Operators want to watch the syringe in a laboratory robot's tower, but must not reach the slide behind it, which moves at 1000 mm/s. The tower is open at its front left corner for 230 mm from its lower end. With that outer corner as datum, the opening runs 58.5 mm to the right and 76 mm back. On the right a groove spans 58.5 to 64.5 mm across and 2.4 to 5.0 mm back. On the left another lies 2.5 to 5.0 mm in from the side and ends 80.3 mm back. Both run the tower's full length of 520 mm. Above the opening the front wall bows forward: its inner face lies 2.5 mm behind the datum at the left, but 5.6 mm ahead of it at 58.5 mm across. The slide passes 5.5 mm in from the left and, at a screw head, 5.8 mm from the front. A plate closes both grooves at the tower's foot, and the top is open during assembly. Solvent splashes are possible; 400 are made a year.

One clear pane has to turn a corner and slip into two grooves. Polycarbonate does not shatter when knocked, though some solvents craze it, so splashes must be wiped off. At 400 a year, sheet cut with a router and bent hot over a form needs no mould; a laser would char its edges.

The grooves are 2.5 and 2.6 mm wide, so 2 mm sheet slides in freely from the tower's top. The front leg ends 64.2 mm from the datum corner and the side leg 80 mm back, each 0.3 mm short of its groove's end. The bend has 2 mm inside radius, equal to the thickness.

The pane's inner faces lie 4.55 mm from the left datum and 4.7 mm from the front one. The slide therefore passes with nearly 1 mm at the side and 1.1 mm in front. The pane is 320 mm high: it stands on the foot plate and reaches 90 mm up behind the solid wall above. That keeps fingers from the slide: the wall bows forward and leaves a gap of up to 8.3 mm in front of the pane, and ISO 13857 asks for 80 mm of depth behind a slot of 8 to 10 mm. With an overlap of only 12 mm, a finger could reach over the pane's top edge. The grooves run on past that height.

The part in FreeCAD (millimetres):

```python
"""Window. The tower's outer front left corner, the brief's datum, is at x = -36.5, y = -40; y runs back, and z up from the tower's lower end."""

import math

import FreeCAD as App
import Part
from FreeCAD import Vector

TOWER_WALL = 2.5
TOWER_LEFT = -36.5
TOWER_FRONT = -40
WINDOW_RIGHT = 22
WINDOW_H = 230
PANE_T = 2
PANE_OVERLAP = 90  # up behind the bowed wall, so that no finger reaches over the pane to the slide

left, front = TOWER_LEFT + TOWER_WALL + 0.05, TOWER_FRONT + TOWER_WALL + 0.2
right, back = WINDOW_RIGHT + 5.7, 40

# Section of sheet of thickness PANE_T, with a bend of inner radius PANE_T
near, far = 2 * PANE_T, PANE_T
cx, cy = left + near, front + near
diagonal = math.sqrt(0.5)

p1 = Vector(left, back, 0)
p2 = Vector(left, cy, 0)
p3 = Vector(cx, front, 0)
p4 = Vector(right, front, 0)
p5 = Vector(right, front + PANE_T, 0)
p6 = Vector(cx, front + PANE_T, 0)
p7 = Vector(left + PANE_T, cy, 0)
p8 = Vector(left + PANE_T, back, 0)
near_mid = Vector(cx - near * diagonal, cy - near * diagonal, 0)
far_mid = Vector(cx - far * diagonal, cy - far * diagonal, 0)

section = Part.Wire([
    Part.LineSegment(p1, p2).toShape(),
    Part.Arc(p2, near_mid, p3).toShape(),
    Part.LineSegment(p3, p4).toShape(),
    Part.LineSegment(p4, p5).toShape(),
    Part.LineSegment(p5, p6).toShape(),
    Part.Arc(p6, far_mid, p7).toShape(),
    Part.LineSegment(p7, p8).toShape(),
    Part.LineSegment(p8, p1).toShape(),
])
pane = Part.Face(section).extrude(Vector(0, 0, WINDOW_H + PANE_OVERLAP))

result = pane
Part.show(result)
```
